The roof of a rolling cat toy; 100,000 a year. Datum: body axis, floor z = 0, face toward −y, mm.

- Seam at z = 38: outline 178 across, flat face at y = −59. The lower shell's lip stands 0.95 inside it, 0.9 thick, up to z = 39.85.
- Four 2.6 × 8 tapping screws come up through sockets 5.4 across, floors at z = 49, at (±58, −39) and (±39, 59). Tips reach z = 55.2.
- Two antenna cups, 11.3 across, stand at (±33, −25) with feet at z = 64.3. Their screws reach z = 58.7 and may pull 50 N.
- Centred on the seam: 10 mm square eye stems at x = ±32.5, grooves 2.1 wide; a 3.6 nose at x = 0. At the rear: an 8.4 button at x = 17, z = 38.4, and a 3 mm lamp at x = −14.
- A motor end, 10 across at (0, 37.9), reaches z = 65.4.
- A cat leans on it with 15 N.

One skin has to clear the motor, hold six screws and take a paw. I injection-mould it in ABS, 1.8 mm thick, as a low dome with its crown at z = 69.5. That leaves about 0.5 mm over the motor's end.

The rim is rebated from 0.85 mm inside the skin, so the lip slides in with 0.1 mm to spare. Eyes, nose, button and lamp get notches open to the seam, which the tool forms without slides.

The four screw bosses are 5.2 mm across at the tip and cored 12.4 mm deep, so that no thick lump sits under the visible skin. A thin rib steadies each.

The cups stand in wells 12.1 mm across at the floor, with 0.4 mm round each foot. Under each well a boss takes the screw. About 3 mm of full thread bites, so 50 N shears the plastic at 50 / (π × 2.6 × 3) = 2 MPa.

The part in CadQuery (millimetres):

```python
"""Upper shell."""

import math
import cadquery as cq

DRAFT, RIB_DRAFT, BORE_DRAFT = 1.0, 0.6, 0.6
WALL = 1.8
RIB = 0.9
LEAD_IN = 0.3
BODY_R, FACE_Y, SEAM_Z = 89, -59, 38
PROFILE = [(BODY_R, 0), (88.3, 8), (85.6, 15.5), (79.5, 21.2), (70, 25.1), (59, 27.6), (45, 29.6), (25, 31), (0, 31.5)]  # radius, height from the seam
FACE_EDGE_R = 2.5
OVER = 70
SEAM_GAP = 0.3
UPPER_RIM_Z = SEAM_Z + SEAM_GAP / 2
LIP_H = 2.0
REBATE_IN = 0.85
TOWERS = [(-58, -39), (58, -39), (-39, 59), (39, 59)]  # shell screws
TOWER_TOP_Z = 49
SHELL_PILOT = 2.1
SHELL_BOSS = 5.2
PILOT_DEPTH = 6.5
EYE_X = 32.5
STEM = 10
NOSE_D = 3.6
NOTCH_PLAY = 0.1
ANTENNA_X, ANTENNA_Y = 33, -25
ANTENNAE = [(-ANTENNA_X, ANTENNA_Y), (ANTENNA_X, ANTENNA_Y)]
CUP_TOP_Z = 73
CUP_FOOT_Z = 64.3
CUP_SEAT_T = 1.6
CUP_WELL_D = 12.1
CUP_WELL_DRAFT = 8
BOARD_TOP_Z = 34.4
BUTTON_ANGLE = -11
BUTTON_D = 8.4
SWITCH_AXIS = 4.0
BUTTON_Z = BOARD_TOP_Z + SWITCH_AXIS
LAMP_ANGLE = 9
LAMP_D = 3


def slope(degrees):
    return math.tan(math.radians(degrees))


def post(places, d, tip, root, draft=RIB_DRAFT):
    """Round bosses or cored holes along Z, d across at the tip and widening to the root."""
    length = abs(tip - root)
    wide = d / 2 + length * slope(draft)
    way = cq.Vector(0, 0, math.copysign(1, root - tip))
    cones = [cq.Solid.makeCone(d / 2, wide, length, cq.Vector(x, y, tip), way) for x, y in places]
    return cq.Workplane(obj=cq.Compound.makeCompound(cones))


def lead_in(places, d, z, side):
    """Chamfers for the mouths, at height z, of holes that open upward (1) or downward (-1)."""
    return post(places, d - 0.1, z - side * (LEAD_IN + 0.05), z, 45)


def pilot(places, d, mouth, floor):
    """Cored holes for tapping screws, d across where the thread grips."""
    bore = post(places, d - 2 * (abs(floor - mouth) - 3) * slope(BORE_DRAFT), floor, mouth, BORE_DRAFT)
    return bore.union(lead_in(places, d, mouth, math.copysign(1, mouth - floor)))


def rib(start, end, tip, root, thick=RIB):
    """A rib along Z, of that thickness at the tip and widening to the root."""
    run = cq.Vector(*end) - cq.Vector(*start)
    middle = cq.Vector(*start) + run * 0.5
    more = abs(tip - root) * slope(RIB_DRAFT)
    return (
        cq.Workplane(cq.Plane(origin=(middle.x, middle.y, tip), xDir=run, normal=(0, 0, 1)))
        .rect(run.Length, thick)
        .workplane(offset=root - tip)
        .rect(run.Length + 2 * more, thick + 2 * more)
        .loft(ruled=True)
    )


def outward(place, radius):
    """The point at that radius from the body's axis, in line with place."""
    return tuple(v * radius / math.hypot(*place) for v in place)


def fair_curve(points):
    """A spline through (radius, height) points in the XZ plane, with draft at the seam and level at the crown."""
    points = [cq.Vector(r, 0, z) for r, z in points]
    run = [0.0]
    for a, b in zip(points, points[1:]):
        run.append(run[-1] + (b - a).Length)
    tangents = [cq.Vector(-slope(1.5), 0, 1).normalized(), cq.Vector(-1, 0, 0)]
    return cq.Edge.makeSpline(points, tangents=tangents, parameters=run, scale=False)


def dome(inset=0.0):
    """The upper half of the round body, inset from its skin."""
    line, count = fair_curve(PROFILE), 20
    points = [(BODY_R - inset, SEAM_Z)]
    for k in range(1, count):
        p, t = line.positionAt(k / count), line.tangentAt(k / count)
        points.append((p.x - t.z * inset, SEAM_Z + p.z + t.x * inset))
    points.append((0, SEAM_Z + PROFILE[-1][1] - inset))
    crown, centre, rim = cq.Vector(0, 0, points[-1][1]), cq.Vector(0, 0, SEAM_Z), cq.Vector(BODY_R - inset, 0, SEAM_Z)
    outline = cq.Wire.assembleEdges(
        [fair_curve(points), cq.Edge.makeLine(crown, centre), cq.Edge.makeLine(centre, rim)]
    )
    return cq.Workplane("XZ").newObject([outline]).toPending().revolve(360, (0, 0, 0), (0, 1, 0))


def skin(inset=0.0):
    """That half with its flat face."""
    face = cq.Plane(origin=(0, FACE_Y + inset, SEAM_Z), xDir=(1, 0, 0), normal=(0, 1, -slope(DRAFT)))
    return (
        dome(inset)
        .intersect(cq.Workplane(face).rect(400, 400).extrude(200))
        .faces("<Y")
        .edges("not %LINE")
        .fillet(FACE_EDGE_R - inset)
    )


def plan(inset, z):
    """The seam's outline."""
    corner_y = FACE_Y + FACE_EDGE_R
    corner_x, r = math.sqrt((BODY_R - FACE_EDGE_R) ** 2 - corner_y ** 2), FACE_EDGE_R - inset
    side_x, side_y = outward((corner_x, corner_y), BODY_R - inset)
    return (
        cq.Workplane("XY", origin=(0, 0, z))
        .moveTo(-corner_x, corner_y - r)
        .lineTo(corner_x, corner_y - r)
        .radiusArc((side_x, side_y), -r)
        .threePointArc((0, BODY_R - inset), (-side_x, side_y))
        .radiusArc((-corner_x, corner_y - r), -r)
        .close()
    )


def rear(angle, radius, z):
    """A plane that faces out of the rear wall."""
    s, c = math.sin(math.radians(angle)), math.cos(math.radians(angle))
    return cq.Plane(origin=(-s * radius, c * radius, z), xDir=(-c, -s, 0), normal=(-s, c, 0))


def front(x):
    """A plane on the face, facing out of it."""
    return cq.Plane(origin=(x, FACE_Y, SEAM_Z), xDir=(1, 0, 0), normal=(0, -1, 0))


def notches(reach=1.0):
    """The openings in the shell's rim, each open toward the seam: eyes, nose, button and lamp."""
    stem = STEM / 2 + NOTCH_PLAY
    rounds = [(front(0), NOSE_D), (rear(BUTTON_ANGLE, BODY_R, BUTTON_Z), BUTTON_D + 0.5), (rear(LAMP_ANGLE, BODY_R, SEAM_Z), LAMP_D + 0.1)]
    cuts = cq.Workplane("XY")
    for x in (-EYE_X, EYE_X):
        cuts = cuts.union(
            cq.Workplane(front(x))
            .workplane(offset=-WALL - 0.3)
            .polyline([(-stem, stem), (stem, stem), (stem + 0.5, -stem), (-stem - 0.5, -stem)])
            .close()
            .extrude(WALL + 0.3 + reach)
        )
    for plane, d in rounds:
        r = d / 2 + NOTCH_PLAY
        cuts = cuts.union(
            cq.Workplane(plane)
            .workplane(offset=-WALL - 0.3)
            .moveTo(-r, -3)
            .lineTo(-r, 0)
            .threePointArc((0, r), (r, 0))
            .lineTo(r, -3)
            .close()
            .extrude(WALL + 0.3 + reach)
        )
    return cuts


def cup_wells():
    """The wells in the upper shell that seat the antenna cups, with the pilot holes of their screws."""
    return (
        post(ANTENNAE, CUP_WELL_D, CUP_FOOT_Z, CUP_TOP_Z, CUP_WELL_DRAFT)
        .union(post(ANTENNAE, SHELL_PILOT - 0.07, CUP_FOOT_Z - PILOT_DEPTH, CUP_FOOT_Z, BORE_DRAFT))
        .union(lead_in(ANTENNAE, SHELL_PILOT, CUP_FOOT_Z, 1))
    )


fittings = post(TOWERS, SHELL_BOSS, TOWER_TOP_Z, OVER)
for place in TOWERS:
    fittings = fittings.union(rib(outward(place, 60), outward(place, 83), TOWER_TOP_Z + 8, OVER))
fittings = (
    fittings
    .union(post(ANTENNAE, CUP_WELL_D + 2.5, CUP_FOOT_Z - CUP_SEAT_T, OVER, CUP_WELL_DRAFT))
    .union(post(ANTENNAE, SHELL_BOSS, CUP_FOOT_Z - PILOT_DEPTH, CUP_FOOT_Z))
)

shell = (
    skin()
    .cut(skin(WALL))
    .intersect(cq.Workplane("XY", origin=(0, 0, UPPER_RIM_Z)).rect(200, 200).extrude(50))
    .cut(plan(REBATE_IN, SEAM_Z).extrude(LIP_H))
    .union(fittings.intersect(skin(WALL / 2)))
    .cut(cup_wells())
    .cut(notches())
    .cut(pilot(TOWERS, SHELL_PILOT, TOWER_TOP_Z, TOWER_TOP_Z + 12.4))
)

result = shell
```
